Two rod handles on a transport robot's deck are used to lift it, at up to 125 N per leg, and each of their four legs needs a foot that carries the clamping force past the plastic deck to a metal plate and also keeps the deck from rising. From the deck's upper face, the deck is 3 mm thick with a 13 mm hole, and the plate's upper face lies 18 mm down; the leg is an 8 mm rod with an M5 thread in its end, and its screw comes up through the plate. The foot is in plain view and gets wiped, the legs' spacing varies a little from bending, and 400 are made a year.

I turn this from 6061-T6 bar, since every face is round, and anodise it because it shows.

The shank is 12 mm thick and exactly 18 mm long, so it stands on the plate while its rim just reaches the deck. The rim is 15 mm across and 1.5 mm high. The shank has 0.5 mm of play all round in the deck's hole, and the rim still covers the edge when the foot sits off centre.

Inside is a cup 15.5 mm deep with an 8.4 mm bore and a 1 mm lead-in, so a leg that is slightly out of place still drops in. The leg stands on a 4 mm floor with a 5.5 mm hole for the screw. Tightening it clamps leg, floor and plate together, metal on metal. In a lift, the screw passes the pull straight to the plate.

CAD program (CadQuery, mm):

```python
"""Handle foot. A cup that stands on the load plate, and holds the deck down with its rim."""

import cadquery as cq

CLEAR = {3: 3.4, 4: 4.5, 5: 5.5, 6: 6.6}  # clearance holes, ISO 273 medium
TOP = 435
WALL = 3
TRAY_DEPTH = 15
HANDLE_D = 8
FOOT_SHANK, FOOT_D, FOOT_RIM, FOOT_EDGE, FOOT_BORE = 12, 15, 1.5, 0.3, HANDLE_D + 0.4
FOOT_FLOOR = 4
FOOT_LEAD = 1
LOAD_TOP = TOP - TRAY_DEPTH - WALL
HANDLE_Z = LOAD_TOP + FOOT_FLOOR

foot = (
    cq.Workplane("XY")
    .circle(FOOT_SHANK / 2)
    .extrude(LOAD_TOP - TOP)
    .faces(">Z")
    .workplane()
    .circle(FOOT_D / 2)
    .extrude(FOOT_RIM)
    .faces("<Z or >Z")
    .edges()
    .chamfer(FOOT_EDGE)
    .faces(">Z")
    .workplane()
    .cskHole(FOOT_BORE, FOOT_BORE + 2 * FOOT_LEAD, 90, depth=TOP + FOOT_RIM - HANDLE_Z)
    .faces(">Z")
    .workplane()
    .hole(CLEAR[5])
)

result = foot
```
